Design the screw that drives one jaw of a small lathe chuck. The user turns it from the rim with a common hand key, at 10 N m.

Positions are distances from the chuck's axis, along the screw. It turns in a plain 15 mm bore that runs from the 22 mm centre hole (radius 11) to the rim at 40, and must stay inside both. A fixed hardened blade, 5.9 mm thick and centred at 23, keeps it from travelling. The blade straddles the screw with a notch 8.4 mm wide, whose edges are chamfered 0.6 mm, and takes up to 4.7 kN either way.

The jaw above has nut teeth at 3 mm pitch with 1.6 mm gaps, left-hand, tilted 4 degrees. Their crests lie on a 12.8 mm circle about the screw's axis, and their gaps reach 7.75 mm above it. Coolant and grit reach the thread. Each chuck takes four, so 12,000 a year.

Torque, thrust and grit together call for a tough steel that can be hardened: 42CrMo4, turned from bar, threaded, broached, hardened, ground on the crests and blackened.

The screw runs from 12 to 39 mm, 27 mm long and 1 mm inside each end of its bore. At 14.95 mm across it has 0.05 mm of play. The square thread has a 12.5 mm root, which clears the jaw's crests.

The neck is 6 mm wide, giving 0.1 mm of end play, and 8 mm in diameter. The full 10 N m would put 16 × 10,000 / (π × 8³) = 99 MPa of shear in it. R0.8 fillets ease the corners and clear the blade's chamfers.

The socket takes an 8 mm hexagon key and leaves 1.6 mm of wall at the thread root; a 10 mm key would leave 0.4 mm. Its pilot hole goes 2 mm deeper than the hexagon for broaching chips, and its point ends 1.5 mm short of the neck.

The model, in FreeCAD:

```python
"""Operating screw. X runs outward along its axis from its inner end, which lies 12 mm from the chuck's axis."""

import FreeCAD as App
import Part
from FreeCAD import Vector
from math import cos, radians, sin, tan

SEAT_D = 15
LEAD = 3
THREAD_GAP = 1.6  # the same groove in screw and jaw
SCREW_ROOT_D = 12.5
SCREW_D, SCREW_L, SCREW_AT = SEAT_D - 0.05, 27, 12
SCREW_CHAMFER = 1.5
NECK_D, NECK_W, NECK_FILLET = 8, 6, 0.8
NECK_FLARE = 1  # trims the thread ends beside the neck
SOCKET_AF, SOCKET_MOUTH_D = 8.1, 10  # takes the 8 mm hexagon key of ISO 2936
SOCKET_DEPTH, PILOT_D, PILOT_DEPTH = 8, 8.2, 10
FORK_AT = 23
NECK_X = FORK_AT - SCREW_AT
DRILL_POINT = tan(radians(20))  # height over radius of a 140 degree point

ORIGIN = Vector(0, 0, 0)
X_AXIS, Y_AXIS = Vector(1, 0, 0), Vector(0, 1, 0)


def polygon_face(points):
    """Flat face inside the closed polygon through the points."""
    return Part.Face(Part.makePolygon(points + points[:1]))


def thread_groove():
    """The screw's left-hand groove about X. It runs out one lead beyond each end of the screw."""
    path = Part.makeLongHelix(LEAD, SCREW_L + 2 * LEAD, SCREW_ROOT_D / 2, 0, True)
    inner, outer = SCREW_ROOT_D / 2, SCREW_ROOT_D / 2 + LEAD / 2
    profile = Part.makePolygon([
        Vector(inner, 0, -THREAD_GAP / 2),
        Vector(outer, 0, -THREAD_GAP / 2),
        Vector(outer, 0, THREAD_GAP / 2),
        Vector(inner, 0, THREAD_GAP / 2),
        Vector(inner, 0, -THREAD_GAP / 2),
    ])
    groove = path.makePipeShell([profile], True, True)
    return groove.rotated(ORIGIN, Y_AXIS, 90).translated(Vector(-LEAD, 0, 0))


r, pilot_r, mouth_r = SCREW_D / 2, PILOT_D / 2, SOCKET_MOUTH_D / 2
screw = Part.makeCylinder(r, SCREW_L).rotated(ORIGIN, Y_AXIS, 90)
rims = [e for e in screw.Edges if isinstance(e.Curve, Part.Circle)]
screw = screw.makeChamfer(SCREW_CHAMFER, rims)
screw = screw.cut(thread_groove())

# Neck for the fork, and the key socket in its countersunk pilot hole
wall = [(NECK_W / 2, NECK_D / 2), (NECK_W / 2, r - NECK_FLARE), (NECK_W / 2 + 2 * NECK_FLARE, r + NECK_FLARE)]
neck_profile = polygon_face([Vector(x, y, 0) for x, y in [*wall, *[(-x, y) for x, y in reversed(wall)]]])
neck = neck_profile.revolve(ORIGIN, X_AXIS, 360)
corners = [e for e in neck.Edges if isinstance(e.Curve, Part.Circle) and e.Curve.Radius < NECK_D / 2 + 0.1]
neck = neck.makeFillet(NECK_FILLET, corners).translated(Vector(NECK_X, 0, 0))

floor = SCREW_L - PILOT_DEPTH
pilot = polygon_face([
    Vector(floor - pilot_r * DRILL_POINT, 0, 0),
    Vector(SCREW_L, 0, 0),
    Vector(SCREW_L, mouth_r, 0),
    Vector(SCREW_L - mouth_r + pilot_r, pilot_r, 0),
    Vector(floor, pilot_r, 0),
]).revolve(ORIGIN, X_AXIS, 360)

socket_r = SOCKET_AF / 2 / cos(radians(30))
socket = polygon_face([
    Vector(SCREW_L, socket_r * cos(radians(a)), socket_r * sin(radians(a)))
    for a in range(0, 360, 60)
]).extrude(Vector(-SOCKET_DEPTH, 0, 0))

result = screw.cut(neck).cut(pilot).cut(socket).removeSplitter()
Part.show(result)
```
